Each of a servo motor's nine stator teeth is wound singly. This part insulates the tooth's rear end, shapes the coil there and carries its terminals. Radii are measured from the motor's axis along the tooth's centre line, heights from the end of the steel.

- Tooth: 5.2 mm wide from radius 16.3 to 23.9 mm, with the yoke outside that. Two 1.3 mm holes lie at radius 25.6 mm, 4 mm apart. Teeth repeat every 40°.
- Coil: stiff flat copper wire, its end turns 4.3 mm deep.
- Terminals: two knurled pins, 1.2 x 8.5 mm, at radius 25.3 mm, 4.6 mm apart. Wire 0.9 mm wide and 0.56 mm thick goes once round each, just under the circuit board.
- Board: underside at 8.5 mm, to be supported.
- Room: between a 30 mm rotor and a sleeve of 55.56 mm bore.
- 325 V, up to 125 °C, soldering at the pins; flame-retardant.
- 180,000 a year.

The part works as half a bobbin: a saddle over the tooth between two cheeks. At 180,000 a year it is injection moulded. Glass-filled PA6 V0 stays stiff when hot, holds the pins during soldering and resists flame.

The saddle is as wide as the tooth and 2.8 mm high, with edges rounded to 0.8 mm so that the flat wire bends without a sharp corner. The coil then ends at 2.8 + 4.3 = 7.1 mm, and the cheeks stand 7.2 mm high to hold its layers. The outer cheek's sides stop 0.1 mm short of the line between teeth, so neighbours don't touch when the ring is closed.

That cheek is 2.7 mm thick, to surround two pin holes 3.5 mm deep. They are 1.19 mm across and grip the pins. Between them a post 2 mm square carries the board at 8.5 mm. The 1.3 mm gap under the board takes the 0.9 mm wire clear of the plastic.

Two 1.2 mm pegs locate the part on the steel. The cheeks have 0.5° of draft.

The part in OpenSCAD (millimetres):

```openscad
// Terminal insulator. Its outer cheek carries two pins, its post the board.

$fn = 96;

TEETH = 9;
STATOR_BORE = 30.8;
TOOTH_W = 5.2;
SHOE = 16.3;
YOKE = 23.9;
PEG_D = 1.2;
PEG_L = 2;
PEG_R = 25.6;
PEG_PITCH = 4;
SADDLE_H = 2.8;
SADDLE_R = 0.8;
CHEEK_H = 7.2;
CHEEK_T = 2.7;
CHEEK_R = 27.2;
POST_H = 8.5;
SLOT_GAP = 0.1;
PIN_D = 1.2;
PIN_IN = 3.5;
PIN_GRIP = 0.01;
PIN_PLACE = [25.3, 2.3];
PITCH = 360 / TEETH;
CHEEK_TAPER = 0.5;
POST_TAPER = 1;
eps = 0.01;

// The y at x that stays a gap short of the slot's middle.
function slot_side(x, gap) = x * tan(PITCH / 2) - gap / cos(PITCH / 2);

// A cheek's outline between two x, mirrored about X.
module symmetric(x0, x1, gap) {
    y0 = slot_side(x0, gap);
    y1 = slot_side(x1, gap);
    polygon([[x0, -y0], [x1, -y1], [x1, y1], [x0, y0]]);
}

// A convex outline extruded with walls that lean inwards.
module tapered(h, taper) {
    hull() {
        linear_extrude(eps) children();
        translate([0, 0, h - eps])
            linear_extrude(eps) offset(delta = -h * tan(taper)) children();
    }
}

// A round cheek face, through the cheek's whole height.
module cheek_cone(r1, r2) {
    translate([0, 0, -eps])
        cylinder(h = CHEEK_H + 2 * eps, r1 = r1, r2 = r2, $fn = 360);
}

// A saddle between two cheeks as wide as the coil; two pegs locate it on the tooth.
module tooth_insulator() {
    inner = STATOR_BORE / 2 + 0.05;
    outer = YOKE + CHEEK_T;
    w = TOOTH_W / 2;
    draft = CHEEK_H * tan(CHEEK_TAPER);

    intersection() {
        tapered(CHEEK_H, CHEEK_TAPER) symmetric(YOKE, outer, SLOT_GAP);
        cheek_cone(CHEEK_R, CHEEK_R - draft);
    }
    difference() {
        tapered(CHEEK_H, CHEEK_TAPER) symmetric(inner - 0.3, SHOE, 0.3);
        cheek_cone(inner, inner + draft);
    }

    translate([SHOE - 0.3, 0, 0])
        rotate([90, 0, 90])
            linear_extrude(YOKE - SHOE + 0.6)
                hull() {
                    translate([-w, 0]) square([2 * w, SADDLE_H - SADDLE_R]);
                    for (side = [-1, 1])
                        translate([side * (w - SADDLE_R), SADDLE_H - SADDLE_R])
                            circle(SADDLE_R);
                }

    for (side = [-1, 1])
        translate([PEG_R, side * PEG_PITCH / 2, -PEG_L])
            cylinder(h = PEG_L + eps, d = PEG_D);
}

difference() {
    union() {
        tooth_insulator();
        translate([PIN_PLACE[0], 0, CHEEK_H - eps])
            tapered(POST_H - CHEEK_H + eps, POST_TAPER) square(2, center = true);
    }
    for (side = [-1, 1])
        translate([PIN_PLACE[0], side * PIN_PLACE[1], CHEEK_H - PIN_IN])
            cylinder(h = PIN_IN + eps, d = PIN_D - PIN_GRIP);
}
```
